Each arm of a drone has a position lamp under its motor, and this part lets the red or green light out, keeps rain from getting in and carries the lamp's circuit board. It stands in an opening of the round motor seat, 12.5 mm wide and 7.1 mm high and narrowing slightly toward the top, which is open below until the landing leg's flange closes it; the seat's wall there runs from 13.7 to 15.9 mm from the motor's axis. The board is 9.8 x 6.4 x 0.8 mm with low lamps on its outer side, nothing but a knock in handling loads the part, and four to an aircraft makes 32,000 a year.

Because the opening has no lower edge until the leg is fitted, the lens can go in from below with its board already glued on, and the leg then keeps it from dropping out. A bead of glue seals it, and alone keeps a knock from pushing it into the seat.

It is a block of 12 x 7 mm, 3.9 mm deep, which leaves 0.25 mm a side in the opening's width. The back stands 12.6 mm from the motor's axis, so the flat face ends 0.6 mm proud of the round wall in the middle and about 1.4 mm at its ends, and its front edges are bevelled over the last 0.9 mm.

A pocket 2.4 mm deep leaves a face 1.5 mm thick and gives the lamps room. The board is glued to the long sides of the 1.2 mm rim round it.

Polycarbonate withstands knocks outdoors, and a pale, milky grade spreads the light of two small lamps. The mould is polished and gated at the upper edge, inside the seat, where the mark can't be seen.

The part in OpenSCAD (millimetres):

```openscad
// Lamp lens. Its face looks along z, away from the motor's axis, and y is up; the origin is the middle of its back, 12.6 mm from that axis.

$fn = 96;
eps = 0.01;

LAMP_W = 12;
LAMP_H = 7;
corner_r = 1.6;

side_h = 3;
lens_h = 3.9;
side_inset = 0.1;
face_inset = 0.9;

wall = 1.2;
cavity_h = 2.4;
draft = 1;

// A rounded block hulled from the same turned shape at each corner's centre.
module rounded_block() {
    hull()
        for (x = [-1, 1], y = [-1, 1])
            translate([x * (LAMP_W / 2 - corner_r), y * (LAMP_H / 2 - corner_r), 0])
                children();
}

module body() {
    rounded_block() {
        cylinder(h = side_h, r1 = corner_r, r2 = corner_r - side_inset);
        translate([0, 0, side_h])
            cylinder(h = lens_h - side_h, r1 = corner_r - side_inset, r2 = corner_r - face_inset);
    }
}

// The hollow, open at the back and narrowing by the draft.
module cavity() {
    r = corner_r - wall;
    rounded_block()
        translate([0, 0, -eps])
            cylinder(h = cavity_h + eps, r1 = r + eps * tan(draft), r2 = r - cavity_h * tan(draft));
}

difference() {
    body();
    cavity();
}
```
